The rear cover of a mower's electrical box is a bent 2 mm sheet. Bolts come in sideways through the machine's side plates and must find a firm hold at the cover's edge. This part provides it, one at each side; 2,000 a year.

- Datum: the cover's lower rear outer corner. Sizes are forward, up, in mm.
- The cover's outer line: (0, 0), (0, 221), (50, 277), (174, 277).
- Four M6 bolts at (16, 13), (11, 54), (30, 238) and (94, 266). Each reaches 7 mm past the side plate's inside face.
- Leave 1 mm to the side plate for shims. Electrical units on the floor begin 13 mm inside the plate.
- The box's floor is 2 mm up. At the front, a lip ends 157 mm forward of the datum.
- The cover comes off at every electrical service, and the engine shakes it.

The bolts run alongside the 2 mm sheet and cannot thread into it, so I give them a 6 mm strip. With the 1 mm shim gap they reach through all 6 mm, one full diameter of thread.

The strip follows the inside of the cover, round both bends, and is 21 mm wide. Welded there on edge, it also holds the sheet to its shape and stiffens the open side. Because it lies flat in side view, the whole curve is a single laser cut in S235 with no bending; the holes are then drilled and tapped in a jig.

The lower end stops 1 mm above the floor and the front end 3 mm short of the lip, so the cover drops on without catching. The inner corners have 6 mm radii.

The part in OpenSCAD (millimetres):

```openscad
// Cover rib, drawn in side view: x runs to the rear, y up; the brief's datum lies at (452, 283).

$fn = 96;
eps = 0.01;

COVER = 2;
LINK = 6;
TAIL_X = 452;
TOP = 560;
BOX_BOTTOM = 283;
BOX_X = 278;
STRIP_X = 402;
STRIP_BOTTOM = 504;
COVER_RADIUS = 2 * COVER;
INNER_RADIUS = 6;
BOLT_DEPTH = 11;  // below the covers' outer faces
RIB_DEPTH = 23;   // below the covers' outer faces
BOLT_D = 6;
COVER_BOLTS = [[358, TOP - BOLT_DEPTH], [422, 521], [TAIL_X - BOLT_DEPTH, 337], [436, 296]];
FLOOR_Z = BOX_BOTTOM + COVER;

// The area more than depth inside the covers' outer faces, run on past the rib's ends.
module inset(depth, radius) {
    left = BOX_X - 2 * RIB_DEPTH;
    bottom = BOX_BOTTOM - 2 * RIB_DEPTH;
    offset(r = radius)
        offset(delta = -depth - radius)
            polygon([
                [left, TOP],
                [STRIP_X, TOP],
                [TAIL_X, STRIP_BOTTOM],
                [TAIL_X, bottom],
                [left, bottom]
            ]);
}

module outline() {
    start = [BOX_X + 20, FLOOR_Z + 1];
    intersection() {
        difference() {
            inset(COVER, COVER_RADIUS - COVER);
            inset(RIB_DEPTH, INNER_RADIUS);
        }
        translate(start)
            square([TAIL_X, TOP] - start);
    }
}

// A plate centred on its thickness, with round holes
difference() {
    linear_extrude(height = LINK, center = true)
        outline();
    for (bolt = COVER_BOLTS)
        translate(bolt)
            cylinder(d = BOLT_D, h = LINK + 2 * eps, center = true);
}
```
